- Upper half of the forward cylinder of a crewed submersible's pressure hull, 1,066 mm outside diameter.
- Datum: its aft edge. Lengths run forward; angles run up from the port seam.
- It joins the lower half along both level seams, the next plate at 0 and a thick bow course at 1,050 mm.
- Ring frames stand inside, centred at 0 and 772 mm, 758 mm apart in the clear.
- Pieces that stand through it:
  - an upright tower collar, 650 mm outside with a 30 mm wall, at 385 mm and 90°
  - two cable bosses, 150 mm, at 950 mm, 40° and 140°
  - four pipe bosses, 40 mm, at 460 and 590 mm, 6° and 174°
- Load: 2.5 MPa of sea outside, 3.0 MPa in test.
- Salt water outside, cabin air inside.
- 2 a year.

The sea's pressure sets the thickness. With 12 mm of S355 the hoop stress is 2.5 × 533 / 12 = 111 MPa. Between the frames an unpierced plate would yield at about 8 MPa, before it buckles at 11 by the usual thin-shell formula. But the tower opening takes 650 of the 758 mm between them, and at its edge the stress is 220 MPa, even with the collar's 30 mm wall. In test that becomes 220 × 3.0 / 2.5 = 264 MPa, and yielding would start there at 2.5 × 355 / 220 = 4.0 MPa. That is still a third above the test pressure, so the plate needs no ribs of its own.

For two a year, pressing tools make no sense. The plate is cut flat, with all seven openings, and then rolled to a half circle of 521 mm inside radius. The disc in the tower opening stays in on short bridges until the plate is rolled. With it gone, only 400 of the plate's 1,050 mm would be left beside the opening, and the plate would kink there.

Each opening is laid out to fit its round piece at the inside of the plate, with 0.1 mm all round. Its wall, as cut, stays square to the plate after rolling. At the flanks of the tower opening the plate slopes, so the gap to the upright collar would widen outward to about 7.5 mm by itself, which gives the welder a groove. The small openings would stay almost parallel to their bosses.

Left square, all four edges, and the openings away from those flanks, would have no weld groove. An arc does not fuse through a closed square joint 12 mm deep, and at the aft edge the ring frame bars the way from inside. So once the plate is rolled, the edges are bevelled by 30° and the openings by 45°, from outside, down to a 1 mm land. That makes a groove 11 mm wide round each piece. At the tower's flanks, where the joint opens by itself, about 26° gives the same width, above a land of 2.6 mm.

Only about 7.5 mm of the outer face is left between the grooves of the cable bosses and the fore edge, so the fore seam is welded before those bosses.

A 30° bevel on one side only is too narrow for the arc to reach the root. The designers of the lower half, the next plate and the bow course are therefore asked to bevel their edges at these seams by 30° too, 11 mm deep from outside. Each seam then has a groove of 60°.

The model, in build123d:

```python
"""Fore crown plate."""

import math
from build123d import *

SMALL_BOSS_D = 40
HULL_R = 533
HULL_T = 12
HULL_IN = HULL_R - HULL_T
LAND, EDGE_BEVEL = 1, 30  # weld grooves, from outside: what stays square at the inside, and the slope of the four edges in degrees
SEAT_Y = 20
SEAT_T = 60
SEAT_COURSE = 120
FORE_COURSE, AFT_COURSE = 1050, 1150  # courses of half shells, to suit the cutting table
HULL_Y = SEAT_Y + SEAT_T + SEAT_COURSE
GIRTH_Y = HULL_Y + FORE_COURSE
CONE_Y = GIRTH_Y + AFT_COURSE
PENETRATOR_D = 150
PENETRATOR_Y, PENETRATOR_ANGLES, KEEL_BOSS_ANGLES = 300, (40, 140), (282, 258)  # degrees up from port; the batteries' connectors in the keel lie under a lid at the pilot's feet
HULL_VALVE_Y = {"sea": 660, "blow": 790, "air": 1330, "oxygen": 1460}
HULL_VALVE_ANGLES = (6, 174)
RELEASE_Y = 1450
RELEASE_BOSS_D = 60
TOWER_Y = 865
TOWER_R = 325


def sin(degrees):
    return math.sin(math.radians(degrees))


def cos(degrees):
    return math.cos(math.radians(degrees))


def tan(degrees):
    return math.tan(math.radians(degrees))


def polar(radius, count, start=0.0):
    return [(radius * cos(start + 360 * k / count), radius * sin(start + 360 * k / count)) for k in range(count)]


def drill(holes):
    """Takes the holes, with their drill points, out of the part that is being built."""
    tools = []
    for h in holes:
        r, wide = h.d / 2, (h.tap or h.ream or h.d) / 2
        shoulder = h.depth - 0.3 * h.d
        side = [(wide, h.thread), (r, h.thread), (r, shoulder)] if h.tap else [(wide, shoulder)]
        section = Face(Wire.make_polygon([(x, 0, z) for x, z in [(0, -3), (wide, -3), *side, (0, h.depth)]]))
        tools.append(Plane(h.at, z_dir=h.along) * Solid.revolve(section, 360, Axis.Z))
    if tools:
        add(tools, mode=Mode.SUBTRACT)


def path(points, closed=False):
    """Lines and arcs through points (x, y), or (x, y, radius) where a corner is rounded."""
    spots, turns = [Vector(p[0], p[1]) for p in points], []
    for k, (p, here) in enumerate(zip(points, spots)):
        if len(p) < 3:
            turns.append((here, None, here))
            continue
        back, ahead = (spots[k - 1] - here).normalized(), (spots[(k + 1) % len(spots)] - here).normalized()
        half = back.get_angle(ahead) / 2
        turns.append((here + back * (p[2] / tan(half)), here + (back + ahead).normalized() * (p[2] / sin(half) - p[2]), here + ahead * (p[2] / tan(half))))
    edges = []
    for k, (start, middle, end) in enumerate(turns):
        if middle is not None:
            edges.append(Edge.make_three_point_arc(start, middle, end))
        following = turns[(k + 1) % len(turns)][0]
        if (closed or k + 1 < len(turns)) and (following - end).length > 1e-4:
            edges.append(Edge.make_line(end, following))
    return edges


def outline(*points):
    with BuildSketch() as sketch:
        add(Face(Wire(path(points, closed=True))))
    return sketch.sketch


def bevelled_half(radius, thickness, width):
    """Plate rolled round z to a half circle of that inside radius, from +x on, with its four edges bevelled."""
    land, outside, back = radius + LAND, radius + thickness, (thickness - LAND) * tan(EDGE_BEVEL)
    section = Plane.XZ * outline((radius, 0), (land, 0), (outside, back), (outside, width - back), (land, width), (radius, width))
    with BuildPart() as part:
        revolve(section, Axis.Z, 180)
        for s in (1, -1):  # the level seams, port and starboard
            split(bisect_by=Plane((s * land, 0, 0), z_dir=(-s * sin(EDGE_BEVEL), cos(EDGE_BEVEL), 0)), keep=Keep.TOP)
    return part.part


def unit(*solids, less=(), holes=()):
    """The outside of a part, from plain solids."""
    with BuildPart() as part:
        for solid in solids:
            add(solid)
        for solid in less:
            add(solid, mode=Mode.SUBTRACT)
        drill(holes)
    return part.part


def opening(d, radius, angle, z):
    """The edge (degrees, z) of a hole in a rolled shell, through which a round piece stands radially."""
    return [(angle + math.degrees(math.asin(x / radius)), z + y) for x, y in polar(d / 2 + 0.1, 48)]


def rim(edge, radius):
    return Wire([Edge.make_spline([(radius * cos(a), radius * sin(a), z) for a, z in edge], periodic=True, parameters=list(range(len(edge) + 1)))])


def cut_in_the_flat(shell, edges, radius, thickness):
    """What is cut before rolling has its wall square to the plate all round."""
    shell = shell.solid()
    for edge in edges:
        wall = Face.make_surface_from_curves(*[rim(edge, r).edge() for r in (radius - 5, radius + thickness + 5)])
        shell = max(shell.split(wall, keep=Keep.ALL), key=lambda piece: piece.volume)
    return unit(shell)


def grooved(shell, edges, radius, thickness):
    """Weld grooves round the openings: from the land outward, each draws 1 mm away from its round piece for every mm."""
    shell = shell.solid()
    for edge in edges:
        middle, z0 = (sum(v) / len(edge) for v in zip(*edge))  # the piece's axis
        half, rims = max(z for _, z in edge) - z0, []
        for r in (radius - 3, radius + thickness + 3):
            grown = 1 + (r - radius - LAND) / half
            rims.append(rim([(middle + math.degrees(math.asin(grown * radius * sin(a - middle) / r)), z0 + grown * (z - z0)) for a, z in edge], r).edge())
        shell = max(shell.split(Face.make_surface_from_curves(*rims), keep=Keep.ALL), key=lambda piece: piece.volume)
    return shell


def hull_valve_openings(aft_edge, course):
    return [opening(SMALL_BOSS_D, HULL_IN, a, aft_edge - y) for y in HULL_VALVE_Y.values() if 0 < aft_edge - y < course for a in HULL_VALVE_ANGLES]


HULL_OPENINGS = {  # in each plate's own frame: z runs forward from its aft edge
    "fore crown": [opening(2 * TOWER_R, HULL_IN, 90, GIRTH_Y - TOWER_Y), *[opening(PENETRATOR_D, HULL_IN, a, GIRTH_Y - PENETRATOR_Y) for a in PENETRATOR_ANGLES], *hull_valve_openings(GIRTH_Y, FORE_COURSE)],
    "aft crown": hull_valve_openings(CONE_Y, AFT_COURSE),
    "fore keel": [opening(SMALL_BOSS_D, HULL_IN, a - 180, GIRTH_Y - PENETRATOR_Y) for a in KEEL_BOSS_ANGLES],
    "aft keel": [opening(RELEASE_BOSS_D, HULL_IN, 90, CONE_Y - RELEASE_Y)],
}
course = FORE_COURSE
openings = HULL_OPENINGS["fore crown"]

plate = grooved(bevelled_half(HULL_IN, HULL_T, course), openings, HULL_IN, HULL_T)
result = cut_in_the_flat(plate, openings, HULL_IN, HULL_T)  # leaves the square lands
```
